- Job: turn the tightening of a cap nut into an even inward squeeze on a rubber sleeve round a cable, without twisting the rubber.
- Datum: the rear end face of the housing, 12.2 to 15.2 mm across.
- Ahead of the datum: a 12.0 mm bore, with the seal's head to be held down 1.8 mm in. Six notches, 1.8 mm wide and 1.5 mm deep, are cut in the end face.
- Behind it: the rubber sleeve, 11.0 mm across, ends at 7.7 mm. Its end must be squeezed to 8.8 mm.
- The nut's thread passes 14.3 mm. Fully tight, its smooth cone runs from 16 mm across at 0.4 mm behind the datum to 10.2 mm at 7.8 mm.
- The nut is tightened to 3.5 N·m and then left for decades at −40 to +85 °C. Crews may reopen it.
- V-0; 2,000,000 a year.

This part stays bent for its whole life, and that picks the material. PA6 bears a lasting strain of a few percent, where a glassy plastic such as PC would crack. It is injection moulded along its axis.

Twelve fingers, 7 mm long, start behind a 14 mm flange that bears on the housing's end. They are 0.97 mm thick at the root, and the nut's cone moves their rounded tips in by 1.0 mm: 1.5 × 0.97 × 1.0 / 7² = 3%.

The slots are 1.0 mm wide at the root and 1.15 mm at the tips. Closing takes about 0.5 mm from each there, so the fingers never jam against each other. The slots' root corners are rounded, since the strain is highest there.

An 11.8 mm spigot reaches 1.8 mm forward and holds the seal's head down. Six lugs under the flange, 1.6 mm wide, sit in the notches and stop the cage from turning with the nut. The 10.6 mm bore grips the rubber sleeve lightly, so the two stay together.

The model, in CadQuery:

```python
"""Clamp cage. z = 0 is the spigot's front end and +Z points to the rear, so the brief's datum is at z = 1.8.

HOUSING_END and SEAL_Z are counted from the housing's front shoulder instead; only their difference matters here.
"""

from math import radians, tan
import cadquery as cq

DRAFT = 0.6
SLOPE = tan(radians(DRAFT))
EDGE = 0.3
HOUSING_END, NOTCHES, NOTCH_W, NOTCH_L, LUG_PLAY = 24.2, 6, 1.8, 1.5, 0.2
SEAL_Z = 19.9
SEAL_HEAD_L = 2.5
SLEEVE_R = 5.3
CAGE_L, SPIGOT_R, FLANGE_R, FLANGE_T = 9.5, 5.9, 7, 0.7
FINGERS, FINGER_ROOT_R, FINGER_TIP_R, SLOT_W = 12, 6.3, 6.2, 1
CAGE_Z = SEAL_Z + SEAL_HEAD_L
SPIGOT_L = HOUSING_END - CAGE_Z
CAGE_BORE = [(SLEEVE_R, 0), (SLEEVE_R + CAGE_L * SLOPE, CAGE_L)]


def finger_slot(width, length, z):
    """A drafted radial slot along +X, from z to the finger tips."""
    mouth = width / 2 + abs(length) * SLOPE
    section = (
        cq.Sketch()
        .polygon([(-width / 2, 0), (width / 2, 0), (mouth, length), (-mouth, length), (-width / 2, 0)])
        .vertices("<Y")
        .fillet(width / 3)
    )
    return cq.Workplane("YZ", origin=(0, 0, z)).placeSketch(section).extrude(FLANGE_R)


root = SPIGOT_L + FLANGE_T
slot = finger_slot(SLOT_W, CAGE_L - root, root)

section = (
    cq.Sketch()
    .polygon([(SPIGOT_R, 0), (SPIGOT_R, SPIGOT_L), (FLANGE_R, SPIGOT_L), (FLANGE_R, root), (FINGER_ROOT_R, root),
              (FINGER_TIP_R, CAGE_L), *CAGE_BORE[::-1], (SPIGOT_R, 0)])
    .vertices(cq.selectors.NearestToPointSelector((FINGER_ROOT_R, root, 0)))
    .fillet(EDGE)
    .reset()
    .vertices(cq.selectors.NearestToPointSelector((FINGER_TIP_R, CAGE_L, 0)))
    .fillet(EDGE / 2)
    .reset()
)
cage = cq.Workplane("XZ").placeSketch(section).revolve(360, (0, 0, 0), (0, 1, 0))
for i in range(FINGERS):
    cage = cage.cut(slot.rotate((0, 0, 0), (0, 0, 1), i * 360 / FINGERS))

# Lugs under the flange sit in the housing's notches
lugs = (
    cq.Workplane("XY", origin=(0, 0, SPIGOT_L))
    .polarArray(FLANGE_R, 90, 360, NOTCHES)
    .rect(3, NOTCH_W - LUG_PLAY)
    .extrude(-NOTCH_L)
    .intersect(cq.Workplane("XY").circle(FLANGE_R).extrude(CAGE_L))
)

result = cage.union(lugs)
```
